- Terminal that joins one end of a motor coil to the circuit board above it. Heights are measured from the end of the tooth's steel, which is earthed.
- Plastic cap: its terminal block reaches from 1.0 to 3.1 mm and is moulded round the terminal.
- Coil wire: 0.71 mm copper, wrapped twice round the terminal between 3.4 and 4.8 mm, then soldered.
- Board: from 5.6 to 6.4 mm, with a 1.2 mm hole, soldered on its upper side.
- Epoxy later covers everything up to 7.7 mm. Nothing may show through it.
- Current 2 A continuous and 6 A peak, from a 200 V drive.
- The terminal must hold the wire's pull during winding.
- Two per coil and 12 coils per motor: 1,200,000 a year.

A straight piece of wire does this job, and at over a million a year it should be no more than that: brass drawn to 0.8 mm, cut to 5.3 mm and tinned so that both joints solder quickly. Brass takes more pull from the winding wire than copper before it stays bent.

The section is 0.50 mm², so 2 A gives 4 A/mm², less than in the coil's own wire. In the 1.2 mm hole the pin has 0.2 mm all round, which lets one board drop over 24 pins at once.

The length follows from the heights. The pin starts at 1.6 mm, with 0.6 mm of plastic between it and the steel side, and 1.5 mm of it is held in the block. It ends at 6.9 mm: 0.5 mm above the board for the solder, and 0.8 mm below the surface of the epoxy.

Both ends have a 0.15 mm chamfer, which guides the pin into mould and board.

The model, in CadQuery:

```python
"""Coil pin; z = 0 is its lower end, 1.6 mm above the end of the tooth's steel."""

import cadquery as cq

COIL_PIN_D = 0.8
COIL_PIN_L = 5.3
PIN_CHAMFER = 0.15


result = (
    cq.Workplane("XY")
    .circle(COIL_PIN_D / 2)
    .extrude(COIL_PIN_L)
    .edges("%CIRCLE")
    .chamfer(PIN_CHAMFER)
)
```
